Fixed body of a robot tool slide; light weight matters. Datum: middle of its underside, X along the travel.

- Base plate below: M8 threads at (±27.5, ±47), screws from above; 5 mm dowels, 6 high, at (0, -57) and (10, 57).
- Ball-guide carriage, X -47 to 52, 48 wide, seat at Z 16 on a 1.5 pad, side located at Y 24. M6 on 35 x 35, from below.
- Springs, 15.5 across, at Y ±44, Z 10.5, enter from -X; their 17.2 x 1 shims rest at X -38.
- Stop studs: M5 x 10 at X 50, Y ±49, Z 8.5, 1.75 kN each; M4 x 9 at X -50, Y 0, Z 4.5, 3.5 kN.
- Shock absorber M10 x 1 along X at Y 32, Z 31.5, nut at X -50; 1.25 kN toward -X every stroke.
- Legs beyond X 54 at Y ±43 to ±55; moving plate at Z 49.
- Dry, dusty; 300 a year.

Light and strong enough for tapped stops points to 7075-T6, milled from plate, tumbled and hard anodised against wear. The body is 100 x 134 x 20.5 mm.

A channel 6 mm deep seats the carriage. It is 49 mm wide, with its rear flank at Y 24 as the datum and 1 mm of play in front. The carriage reaches X 52, so a nose 3 mm long and 80 wide extends the channel; it is narrow enough to clear the stops on both sides.

The spring pockets are 17.6 mm across and 12 deep, so the shims drop in with 0.2 mm all round.

The absorber's axis is 11 mm above the top, so it gets a lug 13 x 16 x 18 mm. At its root 1.25 kN x 11 mm over 451 mm³ gives 30 MPa, not counting the notch and the spring pocket just below. Since this repeats at every stroke, the pulled side has a 3 mm root radius. The heads of block and carriage screws are sunk.

The model, in build123d:

```python
"""Carrier block."""

from math import radians, tan
from typing import NamedTuple
from build123d import *

class Metric(NamedTuple):
    """A thread, with the hole and the counterbore for its ISO 4762 screw."""

    d: float
    pitch: float
    clear: float = 0
    sink: float = 0
    head_d: float = 0
    socket: float = 0

    @property
    def core(self):
        return round(self.d - self.pitch, 1)


M4 = Metric(4, 0.7)
M5 = Metric(5, 0.8)
M6 = Metric(6, 1, 6.6, 11, 10, 5)
M8 = Metric(8, 1.25, 9, 15, 13, 6)
M10_FINE = Metric(10, 1)
corner = 3  # upright corners, 45 degrees
edge = 0.5  # edges and lead-ins, 45 degrees
small_edge = 0.3  # lead-ins of slots and pockets
wide_lead = 1  # mouths of the counterbores
drill_angle = 140
drill_past = 2  # full drill diameter beyond a tap or reamer
ream_stock = 0.2  # on the diameter
dowel_d, dowel_length = 5, 12  # tolerance m6
slip_d, slip_depth = dowel_d + 0.05, dowel_length / 2 + 1  # the hole that it locates
carriage_width = 48
carriage_pitch = 35
spring_y = 44
spring_free = 45
spring_preload = 6.5
shim_thick = 1
block_length, block_width, block_height = 100, 134, 20.5
nose_length, nose_width = 3, 80
channel_width, channel_depth = carriage_width + 1, 6  # the rear flank is the carriage's datum, the play is in front
block_screw_x, block_screw_y, block_sink_depth = 27.5, 47, 12
block_dowel_y, block_dowel_shift = 57, 10  # the rear one stands off the middle, so that the slide goes on one way only
carriage_sink_depth = 7
pocket_d = 17.6
spring_z = 10.5
lug_length, lug_width, lug_height, lug_y = 13, 16, 18, 33  # behind the carriage, for the shock absorber
lug_root_r = 3  # on the side that the shock absorber pulls at every stroke
stop_y, stop_z = 49, 8.5
stop_stud = 10
post_z = 4.5
post_stud = 9
stud_spare = 1.5  # thread left beyond a stud
absorber_y, absorber_rise = 32, 11  # its axis, above the block's top
plate_x = -14.5  # its middle, from the carriage's middle, at home
bracket_x = -70
bracket_thick = 13
collar_sink_depth = 7.5
collar_thick = 1.5
channel_y = (carriage_width - channel_width) / 2
bracket_face_x = plate_x + bracket_x + bracket_thick / 2
spring_fitted = spring_free - spring_preload
collar_x = bracket_face_x - collar_sink_depth + spring_preload
spring_x = collar_x + collar_thick
pocket_floor_x = spring_x + spring_fitted + shim_thick
pocket_depth = pocket_floor_x + block_length / 2
SIDES = (-1, 1)
block_screws = [(i * block_screw_x, j * block_screw_y) for j in SIDES for i in SIDES]
block_dowels = [(0, -block_dowel_y), (block_dowel_shift, block_dowel_y)]
carriage_screws = [(i * carriage_pitch / 2, j * carriage_pitch / 2) for j in SIDES for i in SIDES]
absorber_hole = (absorber_y, block_height + absorber_rise)
spring_pockets = [(j * spring_y, spring_z) for j in SIDES]
stop_holes = [(j * stop_y, stop_z) for j in SIDES]
UP = (Align.CENTER, Align.CENTER, Align.MIN)
DOWN = (Align.CENTER, Align.CENTER, Align.MAX)


def on(points, z, way=1):
    """Places on a level face at z that looks up (1) or down (-1)."""
    return Locations(*[Plane((x, y, z), z_dir=(0, 0, way)) for x, y in points])


def on_end(points, x, way):
    """Places (y, z) on an end face at x that looks to the right (1) or left (-1)."""
    return Locations(*[Plane((x, y, z), z_dir=(way, 0, 0)) for y, z in points])


def drill_point(d):
    return d / 2 / tan(radians(drill_angle / 2))


def bore(d, depth, lead=0):
    """A plain hole with its lead-in, at the current places."""
    Cylinder(d / 2, depth, align=DOWN, mode=Mode.SUBTRACT)
    if lead:
        Cone(d / 2, d / 2 + lead, lead, align=DOWN, mode=Mode.SUBTRACT)


def drilled(d, depth):
    bore(d, depth)
    with Locations((0, 0, -depth)):
        Cone(0, d / 2, drill_point(d), align=DOWN, mode=Mode.SUBTRACT)


def tapped(thread, depth):
    drilled(thread.core, depth + drill_past)
    bore(thread.d, depth, edge)


def dowel_hole(d, depth):
    drilled(dowel_d - ream_stock, depth + drill_past)
    bore(d, depth, edge)


def counterbored(thread, sink_depth, through, lead=edge):
    bore(thread.clear, through)
    bore(thread.sink, sink_depth, lead)


with BuildPart() as block:
    with BuildSketch() as outline:
        Rectangle(block_length, block_width)
        chamfer(outline.vertices(), corner)
        # The nose lengthens the channel between the stop legs
        with Locations((block_length / 2, 0)):
            Rectangle(nose_length, nose_width, align=(Align.MIN, Align.CENTER))
    extrude(amount=block_height)
    with Locations((0, channel_y, block_height)):
        Box(2 * block_length, channel_width, channel_depth, align=DOWN, mode=Mode.SUBTRACT)
    chamfer(block.edges().filter_by(Axis.X).group_by(Axis.Z)[-1].sort_by_distance((0, channel_y, block_height))[:2], edge)
    with Locations(((lug_length - block_length) / 2, lug_y, block_height)):
        Box(lug_length, lug_width, lug_height, align=UP)
    fillet(block.edges().filter_by(Axis.Y).sort_by_distance((lug_length - block_length / 2, lug_y, block_height))[0], lug_root_r)
    with on_end([absorber_hole], -block_length / 2, -1):
        bore(M10_FINE.d, lug_length, edge)
    with on(block_screws, block_height):
        counterbored(M8, block_sink_depth, block_height, wide_lead)
    with on(carriage_screws, 0, -1):
        counterbored(M6, carriage_sink_depth, block_height)
    with on(block_dowels, 0, -1):
        dowel_hole(slip_d, slip_depth)
    with on_end(spring_pockets, -block_length / 2, -1):
        bore(pocket_d, pocket_depth, small_edge)
    with on_end([(0, post_z)], -block_length / 2, -1):
        tapped(M4, post_stud + stud_spare)
    with on_end(stop_holes, block_length / 2, 1):
        tapped(M5, stop_stud + stud_spare)

result = block.part
```
